- Holds the interlock switch that senses whether an RF box's side cover is on.
- Datum, mm: x from the box's centre line, y from its front, z from the chamber plate.
- Switch: body 16 square and 20 long, on a threaded neck M10 x 0.75, 9 long, with a nut 5 thick and 16 across flats. Its axis runs along x at y = 244, z = 127, plunger to the left.
- A rod on the side cover comes through the wall of the box's main cover and ends at x = -103. The plunger's tip must then be 14 from the body's shoulder, which is 1 past its trip.
- Partition: rear face at y = 230. M3 screws come through it at x = -80, z = 94 and 106.
- On that face, washers 9 across lie at (x, z) = (-80, 82) and (-80, 118).
- A motor with 4 mm corner chamfers fills x > -69.2 below z = 121. The main cover's inside is at x = -108 and z = 138.
- Load: the plunger's spring, along x.
- 200 a year.

The switch sits 21 mm above the upper screw in the partition, so the bracket is an angle with a raised tongue. It is laser-cut from 2 mm 5052-H32 and bent once.

The foot is 26 high. Between the two washers there are 118 - 82 - 9 = 27 mm, so it fits with 0.5 mm on each side. It is 18 wide and ends at x = -73, nearly 4 mm from the motor. Two clinch nuts in it take the screws, so nobody has to hold a nut behind the partition.

The web lies at x = -91 to -89. Its inner face is the shoulder's seat, 14 mm from the end of the rod, which sets the 1 mm of overtravel. The tongue is 18 wide and rises to z = 136, 2 mm below the main cover. Its 10.2 mm hole takes the neck, and 9 - 2 = 7 mm of thread remains for the 5 mm nut.

The switch's axis is only 12 mm behind the foot, so the spring has a short lever on the bend.

The model, in OpenSCAD:

```openscad
// Side switch bracket.

$fn = 96;
eps = 0.01;

SHEET = 2;
FLANGE = 18;
FLANGE_HOLE = 11;
CLINCH_SHANK = 4.2;  // M3
PARTITION_Y = 230;  // its rear face
TUNE = [-48, 100];
BUSHING_HOLE = 10.2;
STRIKER_AT = [244, 127];  // y, z
SIDE_SWITCH_X = -91;
SIDE_SWITCH_FEET = [for (z = [-6, 6]) [SIDE_SWITCH_X + FLANGE_HOLE, TUNE[1] + z]];  // x, z

y = STRIKER_AT[0];
z = STRIKER_AT[1];
low = TUNE[1] - 13;
high = TUNE[1] + 13;

function arc(centre, r, from, to, steps = $fn / 4) =
    [for (i = [0:steps]) let (a = from + (to - from) * i / steps)
        centre + r * [cos(a), sin(a)]];

// Sheet folded round the corner at the partition, with the bend along z.
module folded() {
    bend = [SIDE_SWITCH_X + 2 * SHEET, PARTITION_Y + 2 * SHEET];
    translate([0, 0, low])
        linear_extrude(high - low)
            polygon(concat(
                [[SIDE_SWITCH_X, y + 9]],
                arc(bend, 2 * SHEET, 180, 270),
                [[SIDE_SWITCH_X + FLANGE, PARTITION_Y],
                 [SIDE_SWITCH_X + FLANGE, PARTITION_Y + SHEET]],
                arc(bend, SHEET, 270, 180),
                [[SIDE_SWITCH_X + SHEET, y + 9]]
            ));
}

module switch_plate() {
    translate([SIDE_SWITCH_X, y - 9, z + 9 - 36])
        rotate([90, 0, 90])
            linear_extrude(SHEET)
                offset(r = 4) offset(delta = -4)
                    square([18, 36]);
}

// Round hole through a sheet that has one face at z = 0.
module punch(diameter) {
    cylinder(d = diameter, h = 2 * (SHEET + eps), center = true);
}

difference() {
    union() {
        folded();
        switch_plate();
    }
    translate([SIDE_SWITCH_X, y, z])
        rotate([90, 0, 90])
            punch(BUSHING_HOLE);
    for (foot = SIDE_SWITCH_FEET)
        translate([foot[0], PARTITION_Y, foot[1]])
            rotate([90, 0, 0])
                punch(CLINCH_SHANK);
}
```
